This shell is the frame of a palm-size folding quadcopter, built 200,000 times a year; sizes run from the craft's centre at floor level, z up and nose toward −y. It holds a 17 × 27 × 7 mm cell centred at y = −1, a 0.8 mm board with its underside at z = 16.75 and holes at (±5.6, ±17.2), a 10.4 mm lens ring and 8 mm square camera at z = 13.1 looking 24° down, and at the tail a 3.2 mm switch cap with 1.5 mm travel above the board and a 7.7 mm wide charging socket below it; cooling air enters here, and a canopy closes it at z = 19.5; ahead of y = −20.5 this seam falls at 15°, and the canopy's rim, 0.6 mm thick there, laps over the nose wall. Four arm hubs, 3.8 mm high from z = 16.6 and bored 3.08 mm below and 3.02 mm above, swing 117° about (±16.3, ±17.9) from 24° off the cross axis under a deck at z = 20.45, whose four tongues reach down to z = 16.1, 2.8 to 3.7 mm inboard of the pivots, and a landing puts 5 N upward on one arm, 15 mm from its pivot.

Everything hangs on this piece, so the arm pivots are moulded in one with it. ABS, injection moulded, gives the posts, bosses and thin skin in one shot. The skin is 0.95 mm, about the thinnest that our moulds fill.

Each post tapers from 3.0 to 2.9 mm and ends in a cone that centres the deck. A 1.05 mm pilot takes a 1.4 mm screw. A landing gives 5 × 15 = 75 N mm, or 29 MPa at the post's root if it stood alone. The outer wall of each knuckle stops the open arm.

The floor is closed under the cell, with air slots ahead of it and behind. Ribs with chamfered tops leave the cell 0.3 mm at each end. Two screw bosses and two pin bosses carry the board. The lens seat is a cone, wider than the nose's 24° lean needs, so a level slide can draw out of it. A second slide forms the charging window.

CAD program (CadQuery, mm):

```python
"""Lower shell."""

import cadquery as cq
from math import atan2, cos, degrees, hypot, radians, sin, sqrt, tan

WALL, SKIN = 1.0, 0.95  # of canopy and arms, and of the lower shell: the thinnest ABS walls that the moulds fill
DRAFT = 0.6
PLAY = 0.1
ROTOR_X = 30
ROTOR_Y = 24
ARM, ARM_ANGLE = 15, 24
HINGE_X = ROTOR_X - ARM * cos(radians(ARM_ANGLE))
HINGE_Y = ROTOR_Y - ARM * sin(radians(ARM_ANGLE))
CORNERS = {"front left": (1, -1), "front right": (-1, -1), "rear left": (1, 1), "rear right": (-1, 1)}
BELLY_Z, SEAM_Z, BELLY_R = 7.8, 19.5, 1.0
WAIST, WAIST_Y, FLANK_R, FLANK_LEAN = 11.5, -0.5, 200, 5
SEAM_KNEE_Y, SEAM_FALL = -20.5, 15
CHIN_Y, NOSE_LEAN, NOSE_WALL, NOSE_LIP = -23.6, 24, 1.0, 0.5
TAIL_Y, TAIL_LEAN, TAIL_R = 27.4, 20, 2
FLOOR_Z = BELLY_Z + SKIN
VENT_W, VENTS = 2.8, [(-20.3, 6), (-16.1, 6), (15.6, 6), (20.6, 15)]  # y and length, ahead of the cell and behind it
BOSS_D, PIN_BOSS_D, BOSS_X, BOSS_Y, BOARD_PIN_D = 3, 2, 5.6, 17.2, 1.2
RIB, RIB_X, RIB_TOP, RIB_LEAD = 1.15, 6.5, 11.2, 0.5
CHARGE_WINDOW = (9, 4)
CANOPY = [(-31, 6.7, 18.7, 1.4, 19.4), (-23, 8.4, 24.1, 1.4, 25.4), (-13, 9.2, 27.1, 1.4, 28.8), (-3, 9.4, 28.1, 1.4, 30),
          (7, 9.2, 27.9, 1.4, 29.7), (17, 8.5, 26.3, 1.8, 27.6), (29, 7.4, 22.4, 3, 23.2)]
CANOPY_LAP = 0.6
LUG_R = 4.3
LUG_LOW = 15
LUG_LENGTH = 18
LUG_END_X = 7.4
LUG_LOW_R = 1.4
PIER = 6.2
CHAMBER_R = 3.4
POST_D = 3
POST_TAPER = 0.05
SPIGOT_D, SPIGOT_H = 2.2, 0.75  # a cone on each post leads the deck in and centres it
SCREW_D = 1.4
PILOT_D = 1.05
SCREW_L = 5
TONGUE_R = 2.8
TONGUE_POCKET = (2.2, 2.2, 0.55)
ARM_LOW = 16.6
ARM_TOP = 20.4
ARM_W = 4
END_PLAY = 0.05
DECK_Z = ARM_TOP + END_PLAY
LENS_Z = 13.1
RING_D = 10.4
CAMERA = (8, 3.8)
CELL, CELL_Y, CELL_PLAY = (17, 27, 7), -1, 0.3  # a 701725 pouch, and 2 for its protection board
PAD = (12, 3, 1.5)
PAD_SQUEEZE = 0.5
BOARD_Z, BOARD_T = FLOOR_Z + CELL[2] + PAD[2] - PAD_SQUEEZE, 0.8
BOARD_TOP = BOARD_Z + BOARD_T
STROKE = 1.5
SLIDER_W = 3.2
NOSE = cq.Plane(origin=(0, CHIN_Y - (LENS_Z - BELLY_Z) * tan(radians(NOSE_LEAN)), LENS_Z), xDir=(1, 0, 0),
                normal=(0, -cos(radians(NOSE_LEAN)), -sin(radians(NOSE_LEAN))))
TAIL = cq.Plane(origin=(0, TAIL_Y, SEAM_Z), xDir=(1, 0, 0),
                normal=(0, cos(radians(TAIL_LEAN)), -sin(radians(TAIL_LEAN))))


def under(plane, offset=0):
    """A block that fills the space behind a plane."""
    return cq.Workplane(plane).workplane(offset=offset).rect(200, 200).extrude(-200)


def polar(r, angle):
    return r * cos(radians(angle)), r * sin(radians(angle))


def hinge(corner):
    """The frame of an open arm: origin under its pivot, x along the arm."""
    sx, sy = CORNERS[corner]
    return cq.Plane(origin=(sx * HINGE_X, sy * HINGE_Y, 0), xDir=(*polar(1, 90 - sx * (90 - sy * ARM_ANGLE)), 0),
                    normal=(0, 0, 1))


def four(shape):
    """A feature of the front left corner, and its mirror images at the other three."""
    pair = shape.union(shape.mirror("YZ"))
    return pair.union(pair.mirror("XZ"))


def seam_z(y):
    return SEAM_Z - max(SEAM_KNEE_Y - y, 0) * tan(radians(SEAM_FALL))


def flank_x(y, z):
    return WAIST - FLANK_R + sqrt((FLANK_R - (SEAM_Z - z) * tan(radians(FLANK_LEAN))) ** 2 - (y - WAIST_Y) ** 2)


def below_seam():
    return (
        cq.Workplane("YZ")
        .polyline([(-50, -10), (50, -10), (50, SEAM_Z), (SEAM_KNEE_Y, SEAM_Z), (-50, seam_z(-50))])
        .close()
        .extrude(50, both=True)
    )


def hull(inset, nose_inset):
    """The solid form of the lower shell, carried on above the seam."""
    top, end = SEAM_Z + 3, 36
    x = lambda y: flank_x(y, top) - inset / cos(radians(FLANK_LEAN))
    body = (
        cq.Workplane("XY", origin=(0, 0, top))
        .moveTo(x(-end), -end)
        .threePointArc((x(0), 0), (x(end), end))
        .lineTo(-x(end), end)
        .threePointArc((-x(0), 0), (-x(-end), -end))
        .close()
        .extrude(-(top - BELLY_Z - inset), taper=FLANK_LEAN)
        .intersect(under(TAIL, -inset))
        .faces(">Y").edges("<X or >X").fillet(TAIL_R - inset)
    )
    if inset < SKIN:
        body = body.faces("<Z").edges("not <Y").fillet(BELLY_R - inset)
    return body.intersect(under(NOSE, -nose_inset))


def canopy_section(y, crease_x, crease_z, crease_r, crown_z, slope, inset):
    """A crowned top between two rounded creases, and slightly full sides that run on past the seam."""
    rim, crease = cq.Vector(flank_x(y, seam_z(y)), seam_z(y)), cq.Vector(crease_x, crease_z)
    chord = crease - rim
    fullness = min(0.6 * degrees(atan2(-chord.x, chord.y)), 10)
    across = lambda p: (-p.x, p.y)
    lean = degrees(atan2(chord.y, chord.x)) - fullness * (1 + 2.5 / chord.Length)
    foot = rim - cq.Vector(*polar(2.5, lean))
    side = cq.Edge.makeThreePointArc(foot, rim, crease)
    crown = cq.Edge.makeThreePointArc(crease, cq.Vector(0, crown_z), cq.Vector(-crease_x, crease_z))

    step, r = inset * (hypot(1, slope) + 0.02), crease_r - inset
    side_c, side_r = side.arcCenter(), side.radius() - step
    crown_c, crown_r = crown.arcCenter(), crown.radius() - step

    # the round of the crease touches both arcs from within
    gap = crown_c - side_c
    u = gap.normalized()
    along = ((side_r - r) ** 2 - (crown_r - r) ** 2 + gap.Length ** 2) / (2 * gap.Length)
    centre = side_c + u * along + cq.Vector(-u.y, u.x) * sqrt((side_r - r) ** 2 - along ** 2)
    to_side, to_crown = (centre - side_c).normalized(), (centre - crown_c).normalized()
    round_start, round_end = centre + to_side * r, centre + to_crown * r
    round_mid = centre + (to_side + to_crown).normalized() * r

    low = foot.y + step
    foot = cq.Vector(side_c.x + sqrt(side_r ** 2 - (low - side_c.y) ** 2), low)
    side_mid = side_c + ((foot - side_c).normalized() + to_side).normalized() * side_r
    return (
        cq.Workplane("XZ", origin=(0, y, 0))
        .moveTo(foot.x, foot.y)
        .threePointArc((side_mid.x, side_mid.y), (round_start.x, round_start.y))
        .threePointArc((round_mid.x, round_mid.y), (round_end.x, round_end.y))
        .threePointArc((0, crown_z - step), across(round_end))
        .threePointArc(across(round_mid), across(round_start))
        .threePointArc(across(side_mid), across(foot))
        .close()
        .val()
    )


def arch(inset):
    """The solid form of the canopy, carried on below the seam and past both ends."""
    slopes = [(b[4] - a[4]) / (b[0] - a[0]) for a, b in zip(CANOPY[:1] + CANOPY, CANOPY[1:] + CANOPY[-1:])]
    sections = [canopy_section(*row, slope, inset) for row, slope in zip(CANOPY, slopes)]
    return cq.Workplane(obj=cq.Solid.makeLoft(sections))


def chamber():
    """The room that the front left arm swings in. Its outer side wall is the stop of the open arm."""
    reach, back, side = LUG_R + 2, 12, LUG_R - WALL
    height = DECK_Z - ARM_LOW + END_PLAY
    floor = cq.Workplane(hinge("front left")).workplane(offset=ARM_LOW - END_PLAY)
    swing = (
        floor.polyline([(-back, -side), (0, -side), (0, -ARM_W / 2), (reach, -ARM_W / 2), (reach, reach),
                        (-PIER, reach), (-PIER, side), (-back, side)])
        .close()
        .extrude(height)
    )
    pocket = (
        floor.moveTo(PLAY - TONGUE_R - TONGUE_POCKET[0] / 2, 0)
        .rect(TONGUE_POCKET[0], TONGUE_POCKET[1])
        .extrude(-TONGUE_POCKET[2])
    )
    return floor.circle(CHAMBER_R).extrude(height).union(swing).union(pocket)


def lower_lug():
    return (
        cq.Workplane(hinge("front left"))
        .workplane(offset=SEAM_Z)
        .center(-LUG_LENGTH / 2, 0)
        .slot2D(LUG_LENGTH + 2 * LUG_R, 2 * LUG_R)
        .extrude(-(SEAM_Z - LUG_LOW), taper=DRAFT)
        .faces("<Z").edges().fillet(LUG_LOW_R)
        .cut(under("YZ", LUG_END_X))
    )


def post_r(z):
    return POST_D / 2 - POST_TAPER * (z - ARM_LOW) / (DECK_Z - ARM_LOW)


def corner_points(x, y):
    return [(sx * x, sy * y) for sx, sy in CORNERS.values()]


def place(shape, z, points):
    """Copies of a shape at points on one level."""
    return (
        cq.Workplane("XY", origin=(0, 0, z))
        .pushPoints(points)
        .eachpoint(lambda loc: shape.val().moved(loc), True)
    )


BOARD_SCREWS = [(BOSS_X, -BOSS_Y), (-BOSS_X, BOSS_Y)]
BOARD_PINS = [(-BOSS_X, -BOSS_Y), (BOSS_X, BOSS_Y)]


def ring_r(height):
    return RING_D / 2 + height * tan(radians(NOSE_LEAN + 2))


def lens_seat():
    """The countersunk seat of the lens ring. Its cone lets a level slide draw out of the leaning nose."""
    return cq.Workplane(obj=cq.Solid.makeCone(
        ring_r(-NOSE_WALL - PLAY) + 0.02, ring_r(PLAY) + 0.02, NOSE_WALL + 2 * PLAY,
        NOSE.origin - NOSE.zDir * (NOSE_WALL + PLAY), NOSE.zDir))


def switch_slot():
    return (
        cq.Workplane("XY", origin=(0, TAIL_Y, BOARD_TOP + PLAY))
        .rect(SLIDER_W + STROKE, 5)
        .extrude(4)
    )


def charge_window():
    return (
        cq.Workplane("XY", origin=(0, TAIL_Y, BOARD_Z - 2 * PLAY))
        .rect(CHARGE_WINDOW[0], 8)
        .extrude(-CHARGE_WINDOW[1])
    )


def board_boss(diameter):
    r, high = diameter / 2, BOARD_Z - FLOOR_Z
    section = (
        cq.Sketch()
        .polygon([(0, -PLAY), (r + WALL / 2, -PLAY), (r + WALL / 2, 0), (r + PLAY, 0), (r, high), (0, high), (0, -PLAY)])
        .vertices(cq.selectors.NearestToPointSelector((r + PLAY, 0, 0)))
        .fillet(0.3)
    )
    return cq.Workplane("XZ").placeSketch(section).revolve(360, (0, 0, 0), (0, 1, 0))


bay = CELL[1] / 2 + CELL_PLAY
lip = arch(PLAY / 2).intersect(under(NOSE)).cut(under(NOSE, -NOSE_LIP)).cut(below_seam())
cheek = (
    arch(CANOPY_LAP + PLAY / 2)
    .intersect(under(NOSE, -NOSE_LIP))
    .cut(under(NOSE, -NOSE_WALL))
    .cut(below_seam())
)

camera_ribs = (
    cq.Workplane("XY", origin=(0, CHIN_Y - 1.5, FLOOR_Z))
    .pushPoints([(s * (CAMERA[0] / 2 + PLAY / 2 + RIB / 2), 0) for s in (1, -1)])
    .rect(RIB, 8)
    .extrude(RIB_TOP - FLOOR_Z, taper=DRAFT)
)
ribs = (
    cq.Workplane("XY", origin=(0, CELL_Y, FLOOR_Z))
    .pushPoints(corner_points((RIB_X + WAIST) / 2, bay + RIB / 2))
    .rect(WAIST - RIB_X, RIB)
    .extrude(RIB_TOP - FLOOR_Z, taper=DRAFT)
    .faces(">Z").edges("|X")
    .filter(lambda e: abs(e.Center().y - CELL_Y) < bay + RIB / 2)
    .chamfer(RIB_LEAD)
    .union(camera_ribs)
    .intersect(hull(WALL / 2 - PLAY, NOSE_WALL - 2 * PLAY))
)

foot, top = ARM_LOW - END_PLAY, DECK_Z + SPIGOT_H
post = (
    cq.Workplane("XZ")
    .polyline([(0, foot), (post_r(foot), foot), (post_r(DECK_Z), DECK_Z), (SPIGOT_D / 2, top), (0, top)])
    .close()
    .revolve(360, (0, 0, 0), (0, 1, 0))
)
pin = cq.Workplane(obj=cq.Solid.makeCone(BOARD_PIN_D / 2, BOARD_PIN_D / 2 - PLAY, BOARD_T + 0.3))

part = (
    hull(0, 0)
    .intersect(below_seam())
    .union(four(lower_lug()))
    .cut(hull(SKIN, NOSE_WALL))
    .cut(four(chamber()))
    .union(lip)
    .union(cheek)
    .union(ribs)
    .union(place(post, 0, corner_points(HINGE_X, HINGE_Y)))
    .union(place(board_boss(BOSS_D), FLOOR_Z, BOARD_SCREWS))
    .union(place(board_boss(PIN_BOSS_D), FLOOR_Z, BOARD_PINS))
    .union(place(pin, BOARD_Z, BOARD_PINS))
)
part = (
    part.copyWorkplane(cq.Workplane("XY", origin=(0, 0, top)))
    .pushPoints(corner_points(HINGE_X, HINGE_Y))
    .cskHole(PILOT_D, SCREW_D - 0.1, 90, depth=SCREW_L - 0.1)
)
part = (
    part.copyWorkplane(cq.Workplane("XY", origin=(0, 0, BOARD_Z)))
    .pushPoints(BOARD_SCREWS)
    .cskHole(PILOT_D, SCREW_D - 0.1, 90, depth=SCREW_L)
)

# openings; the floor under the cell is closed
for y, length in VENTS:
    part = part.cut(cq.Workplane("XY", origin=(0, y, BELLY_Z)).slot2D(length, VENT_W).extrude(SKIN))
part = part.cut(lens_seat()).cut(switch_slot()).cut(charge_window())

result = part
```
